Behind eight photomultiplier tubes in a light-tight detector box, a 3 mm foam gasket must be pressed evenly to 2 mm; this part does so, and it backs three glued-on supports for a circuit board. The tubes stand four by two at 53 mm pitch, each with a 20 mm square base that passes through to the board. From the tubes' middle, M3 studs come through at (±111, 40), (±45, −57.5) and (±111, −57.5) mm and M3 screws at (±45, 56.75) mm, each in a 2 mm spacer; the box is 236 mm wide and reaches from −63 to 60.75 mm, of which the top 8 mm is a tungsten plate. We need 60 a year.

The fixings sit only at the edges, yet the foam has to be pressed in the middle too, and plugs are pushed into the board behind. So stiffness sets the thickness: 3 mm aluminium, 5052-H32. If the foam pushes back with 5 kPa, a 31 mm bar between the tube holes carries 0.005 × 53 = 0.27 N/mm over the 114 mm between upper and lower fixings, and bows by 5 × 0.27 × 114⁴ / (384 × 70 000 × 70) = 0.12 mm; the long edges, held 90 mm apart, add up to 0.07 mm. That leaves the middle 0.8 mm of the 1 mm squeeze. Firm foam of 50 kPa would lose more than half of it there, so the gasket must be of soft foam, with 5 kPa at most when pressed to 2 mm.

The outline, 235 × 123.25 mm, covers the gasket up to the tungsten's edge and stays inside the box. Eight square holes of 22 mm leave 1 mm round each tube base, so the tubes can sit where their cells in the box and their own tolerance put them. The foam's closer holes do the sealing there. Bars of 31 mm remain between the holes and carry the pressure.

Eight holes of 3.4 mm take studs and screws; the spacers round these, under the plate, set the foam's 2 mm at the fixings, whatever the torque. All this is flat work, so a laser cuts it in one go. Black anodising keeps stray light down.

CAD program (build123d, mm):

```python
"""Baffle."""

from build123d import *

def grid(xs, ys):
    return [(x, y) for x in xs for y in ys]


def pm(value):
    return (-value, value)


SIDE_X = 118
DETECTOR_LOW = -63
TUBE_PITCH = 53
PMT_BASE = 20
SEPTUM_T = 0.5
TUBES_AT = grid([TUBE_PITCH * (k - 1.5) for k in range(4)], pm(TUBE_PITCH / 2))
BAFFLE_T = 3
READOUT_DROP = 5
READOUT_HOLES = grid(pm(111), [45]) + grid((-111, -45, 45, 111), [-52.5])
SHIELD_T = 8
SHIELD_SCREW_X = 45
CLEARANCE = {3: 3.4, 4: 4.5, 4.2: 4.5, 5: 5.5, 5.5: 6.1, 6: 6.6, 8: 9}


def span(x0, x1, y0, y1, radius=0, mode=Mode.ADD):
    """A rectangle between given edges."""
    with Locations(((x0 + x1) / 2, (y0 + y1) / 2)):
        RectangleRounded(x1 - x0, y1 - y0, radius, mode=mode) if radius else Rectangle(x1 - x0, y1 - y0, mode=mode)


STACK = (4 * TUBE_PITCH - SEPTUM_T, 2 * TUBE_PITCH - SEPTUM_T)
DETECTOR_TOP = STACK[1] / 2
SHIELD_SCREWS_AT = grid(pm(SHIELD_SCREW_X), [DETECTOR_TOP + SHIELD_T / 2])
STANDOFFS_AT = [(x, y - READOUT_DROP) for x, y in READOUT_HOLES]
thickness = BAFFLE_T
window = PMT_BASE + 2
hole = CLEARANCE[3]

with BuildPart() as sheet:
    with BuildSketch():
        span(*pm(SIDE_X - 0.5), DETECTOR_LOW + 0.5, DETECTOR_TOP + SHIELD_T, 2)
        with Locations(*TUBES_AT):
            RectangleRounded(window, window, 0.5, mode=Mode.SUBTRACT)
        with Locations(*STANDOFFS_AT, *SHIELD_SCREWS_AT):
            Circle(hole / 2, mode=Mode.SUBTRACT)
    extrude(amount=thickness)

result = sheet.part
```
